Fingers use this screw to clamp a camera's mounting insert in an adapter, at 0.15 N m and never more than 0.2. Measured outwards from the adapter's axis, it runs in an M4 x 0.5 hole from 15 to 21 mm, where the collar's outside lies, and its point must press on the floor of a groove at 13.9 mm, 3 mm wide and 1 mm deep with 45 degree flanks; drawn back 1.5 mm it must clear the insert and still stay within 40 mm of the axis. The camera's body hangs 14.4 mm above the screw's centreline, the place is indoors and wiped with ethanol, and 3,000 screws are needed a year.

All the force has to reach the insert, so the head must never touch the collar. The shank is 9 mm long and leaves 1.9 mm under the head when the point bears.

The point is flat, 2.8 mm across, to sit on the 3 mm groove floor. Its 0.6 mm chamfer leads it in if the insert rides a little high.

The head is 6 mm across and 11.5 mm long, so fingers can take it from the side under the camera, with 11.4 mm free above it. It ends 34.4 mm from the axis, or 35.9 mm drawn back.

I turn it from brass C360 rod that is sold with a straight knurl, which saves knurling, and nickel plate it. A neck 3.3 mm across and 2 mm long lets the thread run out before the head. At 0.2 N m it sees 28 MPa in torsion.

The model, in OpenSCAD:

```openscad
// Thumbscrew. The origin is the centre of its point, 13.9 mm from the adapter's axis
// when it bears, and z runs outwards to the head.

$fn = 96;

eps = 0.01;
edge = 0.2;                     // break on turned edges
knob_d = 6;
knob_l = 11.5;
knob_edge = 0.3;
ribs = 24;                      // straight knurl, pitch 0.8
rib_r = 0.35;
rib_root_r = 0.1;
thumb_d = 4;
thumb_l = 9;
shank_d = 3.3;                  // between thread and head
shank_l = 2;
tip_d = 2.8;                    // flat point, which bears on the groove's floor

top = thumb_l + knob_l;
blank = knob_d + 2 * edge;
corner = knob_edge + edge;

module turned_blank() {
    rotate_extrude()
        polygon([
            [0, 0],
            [tip_d / 2, 0],
            [thumb_d / 2, (thumb_d - tip_d) / 2],
            [thumb_d / 2, thumb_l - shank_l],
            [shank_d / 2, thumb_l - shank_l],
            [shank_d / 2, thumb_l],
            [blank / 2 - corner, thumb_l],
            [blank / 2, thumb_l + corner],
            [blank / 2, top - corner],
            [blank / 2 - corner, top],
            [0, top]
        ]);
}

module knurl() {
    offset(r = -rib_root_r, $fn = 48)
        offset(delta = rib_root_r)
            union() {
                circle(knob_d / 2 - rib_r);
                for (i = [0 : ribs - 1])
                    rotate(i * 360 / ribs)
                        translate([knob_d / 2 - rib_r, 0])
                            circle(rib_r, $fn = 48);
            }
}

intersection() {
    turned_blank();
    translate([0, 0, -eps])
        linear_extrude(top + 2 * eps)
            knurl();
}
```
